Two exhaust tailpipes are held in a turning weld fixture. We need the piece that carries them from the fixture's bar. Datum: the turning axis; x is sideways, z points to the bar.

- Bar: 50 wide, 100 high, centred at x 0, z 95. The piece stays on it for good.
- Pipes: 48 mm, centres at (−153, −133) and (−107, −87). They go in from the −z side.
- Toggle clamp: presses the first pipe toward +z with 300 N. Its two M8 screws sit at (−248, −135) and (−248, −110).
- A tie 12 mm thick meets the piece's face at x −320 to −332, z −152 to −72.
- Everything stays within 500 mm of the axis.
- Weld current returns through it; spatter falls on it.
- 200 a year.

The pipes' seats, the clamp and the bar all lie in one plane, so a single 12 mm plate of S235 does the job. Laser cutting gives the seats their place, and two M8 threads for the clamp are tapped in the plate itself. Steel also welds to the bar and carries the return current.

A 50.4 mm slot, 65 mm deep, sits astride the bar, with a leg at least 19.8 mm wide on each side. The seats are 48.8 mm wide, so a pipe drops in with 0.8 mm of play. The edge steps at the pipes' centre levels, which leaves both open toward −z.

The clamp's force acts 95 mm from its screws: 300 × 0.095 = 28.5 N m. Over the first seat the plate is 162 mm deep, so it sees under 1 MPa and barely gives. The tip runs on to x −350, 18 mm past the tie, for its weld.

The part in CadQuery (millimetres):

```python
"""Outlet saddle, drawn flat: x is the brief's x, y is the brief's z, and the plate's thickness runs along z. The turning axis passes through the origin."""

import cadquery as cq

PLATE = 12
BAR_TUBE = (50, 100, 4)
BAR_AT = 95
TWIN = 48
OUTLET, TWIN_SHIFT = (-130, -110), 23
OUTLINE = [(45, 110), (45, -20, 60), (-60, -87), (-131, -87), (-131, -133), (-205, -133), (-225, -175, 15), (-350, -175, 50), (-350, -50, 50), (-45, 110)]
SEATS = [(OUTLET[0] - TWIN_SHIFT, OUTLET[1] - TWIN_SHIFT, TWIN), (OUTLET[0] + TWIN_SHIFT, OUTLET[1] + TWIN_SHIFT, TWIN)]  # x, z, diameter
CLAMP = -1  # the clamp stands on that side of the first seat
CLAMP_REACH = 95
CLAMP_HOLES = (22, 47)
SEAT_PLAY = 0.8


def clamp_point():
    x, z, diameter = SEATS[0]
    return x, z - diameter / 2


def clamp_bolts():
    x, z = clamp_point()
    return [(x + CLAMP * CLAMP_REACH, z + down) for down in CLAMP_HOLES]


# Plate, with its rounded corners
saddle = cq.Workplane("XY").polyline([p[:2] for p in OUTLINE]).close().extrude(PLATE)
for x, z, *radius in OUTLINE:
    if radius:
        saddle = saddle.edges(cq.selectors.NearestToPointSelector((x, z, PLATE / 2))).fillet(radius[0])

# Notch for the bar
bar = (
    cq.Workplane("XY")
    .center(0, BAR_AT)
    .rect(BAR_TUBE[0] + 2 * 0.2, BAR_TUBE[1])
    .extrude(PLATE)
    .edges("|Z")
    .fillet(3)
)
saddle = saddle.cut(bar)

# Seats, open downwards
for x, z, diameter in SEATS:
    length = 200 + diameter / 2
    seat = (
        cq.Workplane("XY")
        .center(x, z + diameter / 2 - length / 2)
        .slot2D(length, diameter + SEAT_PLAY, 90)
        .extrude(PLATE)
    )
    saddle = saddle.cut(seat)

# Clamp bolts
bolts = cq.Workplane("XY").pushPoints(clamp_bolts()).circle(8 / 2).extrude(PLATE)

result = saddle.cut(bolts)
```
